- Carries the 1 mm floor sheet of a tipping hopper from beneath, along its slope, 120 mm from the middle plane.
- The sheet climbs rearward at 12° for 1,308 mm, from the floor to the lip.
- Front neighbour: a 25 mm square cross tube, level, with its upright rear face at the foot of the slope.
- Rear neighbour: a 25 mm square cross tube under the lip. It is turned to 39.5° from level and reaches 3 mm past the sheet's edge.
- Load: 150 kg of soil, dropped in by a loader; take the two ribs as bearing all of it.
- Free depth under the sheet: 40 mm near the front.
- Needed: 120 a year. Wet, outdoors.

Each rib carries 736 N, spread over nearly 1.3 m. The bending moment is 736 × 1.29 / 8 = 119 Nm. A 25 × 25 × 1.5 tube in S235, with a modulus of about 1,000 mm³, would see 119 MPa. That isn't enough for soil dropped from a bucket: a load that lands all at once doubles the stress even without a fall, to 238 MPa, and S235 yields at 235. So the wall is 3 mm. With a modulus of about 1,500 mm³ the rib sees 79 MPa at rest and 158 when the load lands at once, which leaves half as much again for the fall. The height of that fall isn't given, so the first hopper gets a full bucket from the loader's full height, and its ribs are then checked for a bend. The tube stays well inside the free depth.

The length is 1,293 mm on the centre line. Both ends butt flat against a tube, so each gets its own bevel. In front the cut is 12°, which makes the end upright against the cross tube. At the lip it is 39.5 − 12 = 27.5°, to suit the turned tube there. About 17 mm of that end's 28 mm height meet the tube; the rest stands above it, in the wedge under the sheet. There the tube's mouth stays open, and water that gets in runs down to the front end, which the cross tube shuts, and would rust the bare inside. So an 8 mm hole in the middle of the underside, 10 mm from the front end, lets it out. That leaves 6 mm of wall for the weld, and the rib hardly bends there. About 1 mm of water stays below the hole's edge, where a hole 15 mm from the end would leave 2, and dries in the draught between hole and mouth.

Both bevels lie in the same plane, so the bar is sawn without being turned, and the same piece serves left and right.

The part in FreeCAD (millimetres):

```python
"""Chute rib, from the front cross tube to the lip tube. Drawn level: x runs rearward up the slope, along the tube's middle, and +z faces the sheet."""

import math
import FreeCAD as App
import Part
from FreeCAD import Vector


def sin(degrees):
    return math.sin(math.radians(degrees))


def cos(degrees):
    return math.cos(math.radians(degrees))


def tan(degrees):
    return math.tan(math.radians(degrees))


PAN_Z = 940
LIP_Z = 1212
REAR_SLOPE = 39.5
RIB, RIB_WALL = 25, 3
CHUTE_SLOPE = 12
LIP_OVER = 3
DRAIN_D, DRAIN_OFF = 8, 10  # hole in the underside, and its distance from the front end
CHUTE_SLANT = (LIP_Z - PAN_Z) / sin(CHUTE_SLOPE)


def rounded_bar(width, height, radius, length):
    bar = Part.makeBox(length + 100, width, height, Vector(-50, -width / 2, -height / 2))
    return bar.makeFillet(radius, [e for e in bar.Edges if e.BoundBox.XLength > length])


def sawn_tube(width, height, wall, length, start=0, end=0):
    """Rectangular tube along x from 0 to length. start, end: bevel (about y) of the two cuts."""
    tube = rounded_bar(width, height, 1.5 * wall, length).cut(
        rounded_bar(width - 2 * wall, height - 2 * wall, 0.5 * wall, length))
    side = Part.Face(Part.makePolygon([
        Vector(-height * tan(start), -width, -height),
        Vector(length - height * tan(end), -width, -height),
        Vector(length + height * tan(end), -width, height),
        Vector(height * tan(start), -width, height),
        Vector(-height * tan(start), -width, -height),
    ]))
    return tube.common(side.extrude(Vector(0, 2 * width, 0)))


CHUTE_KNEE, CHUTE_BEVEL = RIB / 2 * tan(CHUTE_SLOPE), REAR_SLOPE - CHUTE_SLOPE

length = CHUTE_KNEE + CHUTE_SLANT - (RIB - LIP_OVER) / cos(CHUTE_BEVEL) + RIB / 2 * tan(CHUTE_BEVEL)

rib = sawn_tube(RIB, RIB, RIB_WALL, length, CHUTE_SLOPE, -CHUTE_BEVEL)
# the underside starts at -CHUTE_KNEE
drain = Part.makeCylinder(DRAIN_D / 2, RIB, Vector(DRAIN_OFF - CHUTE_KNEE, 0, -RIB))

result = rib.cut(drain)
Part.show(result)
```
